Rear body shell of a robotic mower, 20,000 a year. Datum: the front axle's middle, at lawn level; x sideways, y rearward, z up, in mm.

- Covers a sealed electronics box: ±147 wide up to z 205 (±169 at the sensors), ±123 to z 226, ±62 to z 235, ending at y 471
- Keeps feet from the blades: lower edge 50 to 65 above the lawn
- In front it meets the nose shell, whose arches end at y 129.5; between them the nose ends at y 50
- Top cover: four 8.6 bosses, seated at z 255, at (±113, 175) and (±113, 290), with screws from below
- Two lift sensors at (±152, 333): 4.2 thread-forming studs pointing up from z 207
- Two M3 rain electrodes, 10 apart, at y 426
- Lifted by hand at its edge with 70 N, it must pull on the sensors
- Within ±285 in width and y 580
- Years of sun and rain

A large visible shell in the sun calls for ASA, moulded with a 3 mm wall. It is 511 mm wide and ends at y 495.

The skirt's lower edge is 57 mm above the lawn. Above it the shell steps in over a ledge at about 97 mm, then flanks and shoulders lean inward to the spine at 265 mm. The skirt itself leans about 1°, so the shell draws upward from its core. Three ribs under the ledge on each side tie the skirt to it, where hands lift and feet knock.

The spine is open under the top cover. Four cups beside the opening take the cover's bosses at z 255, with screw holes in their floors. Two posts, about 10 mm long, reach down from the shoulders to z 207 for the sensors' studs, so lifting the shell pulls straight on them.

A dish about 3 mm deep behind the cover gathers rain round the two electrode holes.

The part in build123d (millimetres):

```python
"""Tail shell. The tail: skirt with its ledge, creased flanks, sloping shoulders and the spine that carries the cover."""

import functools
import math
from build123d import *

WALL, THIN, DRAFT = 3.0, 2.4, 1.0
SEAM = 0.3                                    # between two mouldings
SHUT_OFF = 3.0                                # degrees that an edge leans where the mould's halves shut on each other beside it
BOSS, PILOT, CLEAR = 8.6, 3.3, 4.6            # for 4.2 thread-forming screws
NOSE_RAILS = [
    [(67, -235, 40), (222, -162, 40), (241, -126, 40), (241, -64, 40), (241, 40, 40), (241, 80, 40), (241, 129.5, 40)],
    [(66, -232.5, 120), (220, -160, 131), (239.2, -124, 166), (238.1, -63, 241), (238.1, 45, 241), (239.2, 122.5, 167.5), (240.9, 129.5, 46)],
    [(63, -215, 150), (201, -150, 160), (213, -127, 187), (216, -64, 257), (216, 57, 260), (216, 141, 175), (217, 149, 46)],
    [(45, -195, 190), (150, -140, 205), (165, -118, 232), (175, -64, 257), (175, 57, 257), (175, 138, 172), (175, 146, 46)]]
NOSE_BENDS = [38, 20, 16, 22, 24, 24, 0]
TAIL_RAILS = [
    [(237, 50, 40), (237, 70, 40), (239, 122, 40), (256, 156, 40), (256, 327, 40), (138, 472, 40), (50, 495, 40)],
    [(236, 50, 95), (236, 70, 95), (238, 122, 95), (255, 157, 95), (255, 327, 95), (137, 471, 98), (50, 494, 100)],
    [(233, 50, 96), (233, 70, 96), (235, 122, 96), (239, 158, 98), (239, 330, 98), (132, 465, 100), (48, 488, 102)],
    [(216, 50, 155), (216, 70, 155), (216, 122, 155), (216, 158, 155), (216, 335, 155), (121, 463, 155), (46, 482, 155)],
    [(213.5, 50, 261), (213.5, 60, 261), (215, 129, 194), (215, 170, 194), (215, 333, 194), (103, 463, 246), (42, 472, 252)],
    [(128, 100, 263), (128, 110, 263), (128, 145, 229), (128, 180, 229), (128, 333, 230), (80, 385, 252), (35, 387, 256)],
    [(127, 100, 265), (127, 110, 265), (127, 145, 265), (127, 180, 265), (127, 332, 265), (79.5, 384, 265), (35, 386, 265)]]
TAIL_BENDS = [0, 4, 12, 16, (55, 55), (55, 28), 28]
SKIRT_Z = 57.0
LEDGE_Z = 98.0
SPINE_Z = 265.0
SPINE_OPENING = [(111, 80, 0), (111, 335, 20), (72, 372, 20)]
LEDGE_RIBS = [190, 240, 290]
CROWN_Y = 230.0
SPINE_SCREWS, SPINE_SEAT = [(113.0, 175.0), (113.0, 290.0)], 255.0
RAIN_Y, RAIN_Z, RAIN_PITCH, RAIN_L, RAIN_W = 426.0, 251.0, 10.0, 30.0, 14.0
SENSOR_POST, SENSOR_Z = (152.0, 333.0), (163.0, 207.0)


def lean(height, draft=DRAFT):
    return abs(height) * math.tan(math.radians(draft))


def both(places):
    """Each place and its mirror image across the mower's middle."""
    return [(side * x, *rest) for x, *rest in places for side in (1, -1)]


def whole(half):
    """The full outline of a left half, anticlockwise."""
    return [*half, *((-x, *rest) for x, *rest in half[::-1] if x)]


def oblong(x0, x1, y0, y1, r=0):
    return [(x0, y0, r), (x1, y0, r), (x1, y1, r), (x0, y1, r)]


def outline(corners, grow=0.0, z=0.0):
    """A closed wire through anticlockwise corners (x, y, radius), grown all round."""
    points, runs = [Vector(x, y, z) for x, y, _ in corners], []
    for k, p in enumerate(points):
        u, v = (p - points[k - 1]).normalized(), (points[(k + 1) % len(points)] - p).normalized()
        turn = math.atan2(u.cross(v).Z, u.dot(v))
        out = (u + v).normalized().cross(Vector(0, 0, 1))
        p, r = p + out * (grow / math.cos(turn / 2)), corners[k][2] and max(corners[k][2] + grow * math.copysign(1, turn), 0.5)
        back = r * abs(math.tan(turn / 2))
        runs.append((p - u * back, p - out * math.copysign(r / math.cos(turn / 2) - r, turn), p + v * back) if r else (p,))
    edges = []
    for k, run in enumerate(runs):
        edges += [Edge.make_three_point_arc(*run)] if len(run) == 3 else []
        edges.append(Edge.make_line(run[-1], runs[(k + 1) % len(runs)][0]))
        assert (edges[-1] % 0).dot(points[(k + 1) % len(runs)] - points[k]) > 0, f"the radii at {corners[k]} overlap"
    return Wire(edges)


def stack(corners, levels):
    """A solid through one outline at levels (z, grown by)."""
    return Solid.make_loft([outline(corners, grow, z) for z, grow in levels], ruled=True)


def prism(corners, z0, z1, grow=0.0, draft=DRAFT):
    """An outline drawn from z0 to z1, narrowing by the draft on the way."""
    if not draft:
        return Solid.extrude(Face(outline(corners, grow, z0)), (0, 0, z1 - z0))
    return stack(corners, [(z0, grow), (z1, grow - lean(z1 - z0, draft))])


def slot(length, width, x=0.0, y=0.0):
    """The corners of a round-ended slot along x."""
    return oblong(x - length / 2, x + length / 2, y - width / 2, y + width / 2, width / 2 - 0.1)


def post(x, y, z0, z1, d, draft=DRAFT):
    """A round pin of diameter d at z0 that narrows toward z1."""
    foot = Plane((x, y, z0), z_dir=(0, 0, z1 - z0))
    return Solid.make_cone(d / 2, d / 2 - lean(z1 - z0, draft), abs(z1 - z0), foot) if draft else Solid.make_cylinder(d / 2, abs(z1 - z0), foot)


def box(x0, x1, y0, y1, z0, z1):
    return Solid.make_box(abs(x1 - x0), abs(y1 - y0), abs(z1 - z0), Plane((min(x0, x1), min(y0, y1), min(z0, z1))))


def flip(shape):
    return shape.mirror(Plane.YZ)


def pair(shape):
    return [shape, flip(shape)]


def join(*shapes):
    add(list(shapes), clean=False)


def cut(*shapes):
    add(list(shapes), mode=Mode.SUBTRACT, clean=False)


def sunk(rails, depth):
    """The rails of a skin, moved inward so that every facet lies deeper by depth."""
    grid = [[Vector(-r[0][0], *r[0][1:]), *map(Vector, r), Vector(-r[-1][0], *r[-1][1:])] for r in rails]
    grid.append([Vector(-p.X, p.Y, p.Z) for p in grid[-1]])
    moved = []
    for i, rail in enumerate(grid[:-1]):
        moved.append([])
        for j in range(1, len(rail) - 1):
            p, normals = rail[j], []
            for di, dj in ((1, 1), (1, -1), (-1, 1), (-1, -1)):
                normal = (rail[j + dj] - p).cross(grid[i + di][j] - p) * (di * dj) if i + di >= 0 else Vector()
                normals += [normal.normalized()] if normal.length > 1e-6 and 0 < j + dj < len(rail) - 1 + (dj > 0) else []
            shift = Vector()
            for _ in range(12):
                shift += sum((n * (depth - n.dot(shift)) for n in normals), Vector()) / len(normals)
            moved[-1].append(tuple(p - shift) if i else (p.X - shift.X, p.Y - shift.Y, p.Z - depth))
    return moved


def eased(points, shares):
    """A polyline as runs: two points for a straight, three for a bend that takes its shares of the sides."""
    runs, last = [], points[0]
    for a, p, b, (before, after) in zip(points, points[1:], points[2:], shares):
        runs += [[last, p + (a - p) * before], [p + (a - p) * before, p, p + (b - p) * after]] if before else [[last, p]]
        last = runs[-1][-1]
    return [*runs, [last, points[-1]]]


def facet(net):
    """The face over a net of control points: a plane if it has four corners that lie in one."""
    corners = [net[0][0], net[0][-1], net[-1][-1], net[-1][0]]
    normal = (corners[2] - corners[0]).cross(corners[3] - corners[1]).normalized()
    if len(net) == len(net[0]) == 2 and abs(normal.dot(corners[1] - corners[0])) < 1e-8:
        return Face(Wire.make_polygon(corners))
    return Face.make_bezier_surface(net)


def skin(rails, bends, guide, creases=()):
    """A symmetric solid over rails that run round its left half, the lowest first. Corners are bent over the lengths in bends, measured on the guide rail; creases are eased by their lengths."""
    rails = [[Vector(-r[0][0], *r[0][1:]), *map(Vector, r), Vector(-r[-1][0], *r[-1][1:])] for r in rails]
    lead = [Vector(-guide[0][0], *guide[0][1:]), *map(Vector, guide), Vector(-guide[-1][0], *guide[-1][1:])]
    bends = [b if isinstance(b, tuple) else (b, b) for b in bends]
    shares = [(s / (p - a).length, t / (p - b).length) for a, p, b, (s, t) in zip(lead, lead[1:], lead[2:], bends)]
    runs = [eased(r, shares) for r in rails]
    for r in runs:
        r[0][0], r[-1][1] = Vector(-r[0][1].X, r[0][1].Y, r[0][1].Z), Vector(-r[-1][0].X, r[-1][0].Y, r[-1][0].Z)
    faces, mirrored = [], lambda row: [Vector(-p.X, p.Y, p.Z) for p in row]
    for k, strip in enumerate(zip(*runs)):
        columns = [eased(c, [(min(s / (p - a).length, 0.4), min(s / (p - b).length, 0.4)) for a, p, b, s in zip(c, c[1:], c[2:], creases or [0] * len(c))]) for c in zip(*strip)]
        nets = [list(net) for net in zip(*columns)]
        if 0 < k < len(runs[0]) - 1:
            nets += [[mirrored(row) for row in net] for net in nets]
            nets += [[list(strip[end]), mirrored(strip[end])] for end in (0, -1)]
        faces += map(facet, nets)
    solid = Solid(Shell(faces))
    return solid if solid.volume > 0 else Solid(solid.wrapped.Reversed())


@functools.cache
def nose_body(depth=0.0):
    """The nose shell's outer form as a solid, sunk by depth."""
    return skin(sunk(NOSE_RAILS, depth) if depth else NOSE_RAILS, NOSE_BENDS, NOSE_RAILS[1], (2, 0))


@functools.cache
def tail_body(depth=0.0, tall=False):
    """The tail, sunk by depth; tall: its flanks alone, drawn up past the top and down past the skirt. The room under the wall has its hollow creases rounded."""
    rails, creases = (sunk(TAIL_RAILS, depth), ()) if depth else (TAIL_RAILS, (2, 2, 3, 2.5, 2))
    if depth > 0:
        rails = [[(r[0][0], r[0][1] - 2 * depth, r[0][2]), *r[1:]] for r in rails]
    if depth == WALL:
        rails, creases = [*rails, [(0.95 * x, CROWN_Y + 0.95 * (y - CROWN_Y), z) for x, y, z in rails[-1]]], (2, 0, 0, 2, 0, 2)
    if tall:
        rails = [[(x + 1, y, 40) for x, y, _ in rails[2]], *rails[2:4], [(x - 3, y, 290) for x, y, _ in rails[3]]]
    return skin(rails, TAIL_BENDS, TAIL_RAILS[4], creases)


def pilot_hole(x, y, mouth, end, d=PILOT):
    """The drafted hole in which a screw forms its thread."""
    return post(x, y, mouth - math.copysign(0.5, end - mouth), end, d + 0.1, 0.55)


def wells(places, seat, root, d=BOSS, hole=CLEAR, wall=THIN):
    """Cups under a plate: each takes a boss of the piece above on its seat, and that boss's screw from below."""
    join(*(post(x, y, root, seat - wall, d + 2 * wall + 1.2, 1.5) for x, y in places))
    cut(*(well_room(x, y, seat, d) for x, y in places))
    holes(places, seat - wall - 1, seat + 1, hole)


def well_room(x, y, seat, d=BOSS):
    return post(x, y, seat, seat + 25, d + 0.6, -1.5)


def holes(places, z0, z1, d):
    cut(*(post(x, y, z0, z1, d, 0) for x, y in places))


def rib(a, b, root, tip, t=1.8):
    """A drafted rib from point a to point b of the plan."""
    run = Vector(*b) - Vector(*a)
    return prism(oblong(0, run.length, -t / 2, t / 2), root, tip, 0, 0.6).moved(Location((*a, 0), math.degrees(math.atan2(run.Y, run.X))))


def rain_dish(grow=0.0):
    return stack(slot(RAIN_L, RAIN_W, 0, RAIN_Y), [(RAIN_Z - grow, grow - 2), (RAIN_Z + 6, grow + 2)])


def arch_feet(grow=0.0):
    """The room of the arches' rear feet, against which the skirt ends."""
    (x, y, z), (inner, back, _) = NOSE_RAILS[1][-1], NOSE_RAILS[2][-1]
    outer, fore = x + (x - inner) / 2, y + (y - back) / 2
    return pair(prism([(inner, 0, 0), (outer, 0, 0), (outer, fore, 0), (inner, back, 0)], z, LEDGE_Z + grow, SEAM + grow, SHUT_OFF))


with BuildPart() as tail:
    join(tail_body())
    room = tail_body(WALL).cut(rain_dish(THIN))
    room = room.cut(*(rib((x, y), (x * 1.08, y), 97, SKIRT_Z + 4) for x, y in both([(238, y) for y in LEDGE_RIBS])))
    room = room.cut(*(post(x, y, 240, SENSOR_Z[1], BOSS + 0.7, 0.6) for x, y in both([SENSOR_POST])))
    cut(room)
    cut(nose_body(WALL))
    cut(box(-300, 300, 0, 600, 0, SKIRT_Z), rain_dish())
    cut(prism(whole(SPINE_OPENING), 250, 270, 0, 0), box(-130, 130, 40, 104, 255, 270), *arch_feet())
    holes(both([(RAIN_PITCH / 2, RAIN_Y)]), 240, 255, 3.2)
    cut(*(pilot_hole(x, y, SENSOR_Z[1], SENSOR_Z[1] + 10) for x, y in both([SENSOR_POST])))
    wells(both(SPINE_SCREWS), SPINE_SEAT, SPINE_Z - 0.5)

result = tail.part
```
